Eight syringes, eight valves and sixteen tubes meet in this part; we build 300 a year. Datum: the rear mounting face, the centreline and the row of valve axes.

Channels are 20.8 mm apart. Each valve sits on the rear face with three 1.5 mm ports in line along the row, 4.6 mm apart. Its M2 screws are at (-5.2, -6.5) and (5.2, 6.5) from its axis, and a 1.5 mm locating pin at (5.2, -6.5). The middle port serves the syringe, the outer two a tube each.

Syringes screw in from below, 9.5 mm ahead of the rear face, by 1/4-28 UNF. Their noses seal on a floor 5 mm below the row, and their shoulders stop 14 mm below it. The 1/16 in tubes come from above in flat-bottomed 1/4-28 fittings with 9.5 mm nuts.

The support behind has M3 threads at y = 0 and ±62.4, heights ±9.5, and 3 mm dowels at (±41.6, 14). Watery reagents, 0.15 MPa, 22.5 N a syringe.

Every passage has to be drilled from an outside face, with no plugs to leak. Each syringe socket continues upwards as a 1.6 mm hole, each tube port downwards as a 1.2 mm hole, and both meet 1.5 mm holes from the valve's face.

The material is unfilled PPSU, milled to 166 × 32 × 14.5 mm, so that no cut fibre lies in the liquid's way. Sockets and ports have 6.6 mm of thread and a floor at 8 mm. The 1.2 mm passage leaves a ledge on which the 1/16 in tube stops.

The tube ports lie 4.8 mm either side of each channel. That sets them 9.6 mm apart, just enough for two 9.5 mm nuts, and still meets the valve ports at 4.6 mm. In front of the threads 1.8 mm of wall remains.

A blind hole for the pin lets each valve seat one way round only. Six M3 clearance holes, a reamed dowel hole and a dowel slot mount the block. The slot, at +41.6 mm, is 3.03 mm wide and 4 mm long and points at the hole, 83.2 mm away. A second round hole would bind there: an H7 hole leaves a 3 mm dowel 0.024 mm of play at most, while 10 K of warming alone makes the PPSU outgrow the aluminium support by 0.03 mm over that length, before any scatter from machining. The slot gives the dowel 0.5 mm either way along the row.

CAD program (CadQuery, mm):

```python
"""Manifold. Each syringe socket leads to its valve's middle port, and the two tube ports on top to the outer ones.

It is built lying on its front: x runs along the row (the brief's y), y up from the lower edge, which is 13 mm below the valve axes, and z from the front to the rear mounting face at 14.5.
"""

import cadquery as cq

THREAD_PITCH = {2: 0.4, 3: 0.5, 4: 0.7, 6.35: 25.4 / 28, 8: 1, 12: 6}
TAP_DRILL = {2: 1.6, 3: 2.5, 4: 3.3, 6.35: 5.5}
CLEARANCE = {2: 2.2, 3: 3.4, 4: 4.5}
DOWEL_D = 3
DOWEL_DEPTH = 6
DOWEL_SLOT_L, DOWEL_SLOT_W = 4, DOWEL_D + 0.03  # takes the second dowel and points at the first, so that their distance may scatter and grow
LEAD_IN, PILOT_RUN = 0.4, 0.6
UNF = 6.35  # 1/4-28 UNF, flat-bottomed: syringe sockets and tube ports
CHANNELS, CHANNEL_PITCH = 8, 20.8
CHANNEL_Y = [(k - (CHANNELS - 1) / 2) * CHANNEL_PITCH for k in range(CHANNELS)]
SYRINGE_X = -23
PANEL_X = -13.5
HEAD_TOP = 236
MANIFOLD_Z = 204
MANIFOLD_L = 166
MANIFOLD_T = 14.5
VALVE_Z, VALVE_PORT_PITCH, PASSAGE_D, PORT_DEPTH, PORT_THREAD_L = 217, 4.6, 1.6, 8, 6.6
TUBE_PASSAGE_D = 1.2  # leaves a floor for a 1/16 in tube to stop on
ORIFICE_D = 1.5
PASSAGE_RUN = 0.9
TUBE_PORT_OFFSET = 4.8  # room for nuts of 9.5 side by side
PORT_Y = [y + s * TUBE_PORT_OFFSET for y in CHANNEL_Y for s in (-1, 1)]
ORIFICE_Y = [y + k * VALVE_PORT_PITCH for y in CHANNEL_Y for k in (-1, 0, 1)]
VALVE_SCREWS, VALVE_THREAD_L = [(-5.2, -6.5), (5.2, 6.5)], 4.7
VALVE_PIN = (5.2, -6.5)
VALVE_PIN_HOLE = (1.6, 2)
TIE_Z = 231  # the dowels' height, above the valves
MANIFOLD_SCREW_Y, MANIFOLD_SCREW_Z = [k * CHANNEL_PITCH for k in (-3, 0, 3)], (207.5, 226.5)  # from the front
MANIFOLD_SCREWS = [(y, z) for y in MANIFOLD_SCREW_Y for z in MANIFOLD_SCREW_Z]
HEAD_DOWEL_HOLE, HEAD_DOWEL_SLOT = [(k * CHANNEL_PITCH, TIE_Z) for k in (-2, 2)]


def lying(points, datum):
    """Holes of an upright piece that is built lying flat, its lower edge on y = 0."""
    return [(y, height - datum) for y, height in points]


def drill_depth(thread, depth):
    return round(depth + 1.5 * THREAD_PITCH[thread] + 0.05, 1)


def pilot(d):
    """The drill that goes before a reamer."""
    return round(d - 0.2, 1)


MANIFOLD_H, MANIFOLD_AXIS, VALVE_ROW = HEAD_TOP - MANIFOLD_Z, SYRINGE_X - PANEL_X + MANIFOLD_T, VALVE_Z - MANIFOLD_Z
ORIFICE_DEPTH = MANIFOLD_T - MANIFOLD_AXIS + TUBE_PASSAGE_D / 2
VALVE_PINS = [(y + VALVE_PIN[0], VALVE_ROW + VALVE_PIN[1]) for y in CHANNEL_Y]

sockets, ports = [(y, 0) for y in CHANNEL_Y], [(y, 0) for y in PORT_Y]
lower_edge = cq.Workplane("XZ", origin=(0, 0, MANIFOLD_AXIS))
upper_edge = cq.Workplane(cq.Plane(origin=(0, MANIFOLD_H, MANIFOLD_AXIS), xDir=(1, 0, 0), normal=(0, 1, 0)))
rear = cq.Workplane("XY", origin=(0, 0, MANIFOLD_T))

manifold = cq.Workplane("XY").box(MANIFOLD_L, MANIFOLD_H, MANIFOLD_T, centered=(True, False, False))

# 1/4-28 UNF
manifold = (
    manifold.copyWorkplane(lower_edge)
    .pushPoints(sockets)
    .cboreHole(TAP_DRILL[UNF], UNF, PORT_THREAD_L, PORT_DEPTH)
    .pushPoints(sockets)
    .hole(PASSAGE_D, VALVE_ROW + PASSAGE_RUN)
    .copyWorkplane(upper_edge)
    .pushPoints(ports)
    .cboreHole(TAP_DRILL[UNF], UNF, PORT_THREAD_L, PORT_DEPTH)
    .pushPoints(ports)
    .hole(TUBE_PASSAGE_D, MANIFOLD_H - VALVE_ROW + PASSAGE_RUN)
)

# Valve orifices, screws and pins
manifold = (
    manifold.copyWorkplane(rear)
    .pushPoints([(y, VALVE_ROW) for y in ORIFICE_Y])
    .hole(ORIFICE_D, ORIFICE_DEPTH)
    .pushPoints([(y + u, VALVE_ROW + v) for y in CHANNEL_Y for u, v in VALVE_SCREWS])
    .cboreHole(TAP_DRILL[2], 2, VALVE_THREAD_L, drill_depth(2, VALVE_THREAD_L))
    .pushPoints(VALVE_PINS)
    .hole(*VALVE_PIN_HOLE)
)

# Mounting screws, and the dowels' reamed hole and slot with their lead-ins
dowel_hole, dowel_slot = lying([HEAD_DOWEL_HOLE], MANIFOLD_Z), lying([HEAD_DOWEL_SLOT], MANIFOLD_Z)
manifold = (
    manifold.copyWorkplane(rear)
    .pushPoints(lying(MANIFOLD_SCREWS, MANIFOLD_Z))
    .hole(CLEARANCE[3])
    .pushPoints(dowel_hole)
    .cskHole(DOWEL_D, DOWEL_D + 2 * LEAD_IN, 90, DOWEL_DEPTH)
    .pushPoints(dowel_hole)
    .hole(pilot(DOWEL_D), DOWEL_DEPTH + PILOT_RUN)
    .pushPoints(dowel_slot)
    .slot2D(DOWEL_SLOT_L, DOWEL_SLOT_W)
    .cutBlind(-DOWEL_DEPTH)
    .pushPoints(dowel_slot)
    .slot2D(DOWEL_SLOT_L + 2 * LEAD_IN, DOWEL_SLOT_W + 2 * LEAD_IN)
    .cutBlind(-LEAD_IN, taper=45)
)

result = manifold
```
